We need a pivot for two crossing snip blades, each 2.4 mm thick. Take the front blade's outer face as datum and measure depth from there.

The front blade turns on the pivot. Its hole is 7.5 mm across, with a waist that must strike the pivot 32° from shut. The rear blade, from 2.4 to 4.8 mm deep, has a 7.5 mm hole with flats 5.2 mm apart, and the pivot must not turn in it. Behind that come a 1 mm washer with a 5.3 mm hole, a spring washer 0.35 mm high as fitted, and an M5 lock nut 6.2 mm high. These must clamp the blades, not the pivot's own steps.

Loads are 750 N sideways when a stem jams, square to the rear hole's flats' normals, and 8 N m between the blades when the handles are forced apart. Expect damp and sap. Only the nut will be turned, and the factory has no assembly press. Quantity: 200,000 a year.

The 8 N m sets the material. The flats reach 1.9 mm into the rear blade, and the pressure at their ends comes to about 890 MPa. Boron steel 23MnB4, hardened to class 10.9, yields at 940 MPa. It is cold headed with the flats formed in the die, which suits the volume; the thread is rolled and the bolt nickel plated.

The shoulder is 7.3 mm across, with flats 5.0 mm apart. The flats key it in the rear blade and stop the front one, while the round sides take the 750 N.

The shoulder is 4.3 mm long, so it ends 0.5 mm inside the rear blade and the washer bears on the blade. A 10 mm head covers the 7.5 mm hole by 1.25 mm all round. It is a plain 2.6 mm dome, since the keyed shank needs no drive.

Below the head the bolt is 14 mm long, with an M5 thread; the stack takes 12.35 mm, so 1.65 mm stands past the nut.

The model, in CadQuery:

```python
"""Pivot bolt."""

import cadquery as cq

STRIP, FACE_STOCK = 2.5, 0.1
BLADE_T = STRIP - FACE_STOCK
PIVOT_HOLE = 7.5
KEY_WIDTH = 5.2
PIVOT_PLAY = 0.2
HEAD_D, HEAD_H, HEAD_RIM = 10, 2.6, 0.4
THREAD_D = 5
BOLT_L = 14
BOLT_CHAMFER = 0.5
SHOULDER_D, FLATS = PIVOT_HOLE - PIVOT_PLAY, KEY_WIDTH - PIVOT_PLAY
NECK_L = 2 * BLADE_T - 0.5  # the shoulder ends inside the rear blade

bolt = (
    cq.Workplane("XZ")
    .moveTo(0, -BOLT_L)
    .lineTo(THREAD_D / 2 - BOLT_CHAMFER, -BOLT_L)
    .lineTo(THREAD_D / 2, -BOLT_L + BOLT_CHAMFER)
    .lineTo(THREAD_D / 2, -NECK_L)
    .lineTo(SHOULDER_D / 2, -NECK_L)
    .lineTo(SHOULDER_D / 2, 0)
    .lineTo(HEAD_D / 2, 0)
    .lineTo(HEAD_D / 2, HEAD_RIM)
    .ellipseArc(HEAD_D / 2, HEAD_H - HEAD_RIM, 0, 90)
    .close()
    .revolve(360, (0, 0), (0, 1))
)

# Flats that key it in the rear blade, and stop the front one; the round sides take the cut's force
flats = (
    cq.Workplane("XY", origin=(0, 0, -NECK_L))
    .pushPoints([(side * FLATS, 0) for side in (1, -1)])
    .box(FLATS, HEAD_D, NECK_L, centered=(True, True, False))
)

result = bolt.cut(flats)
```
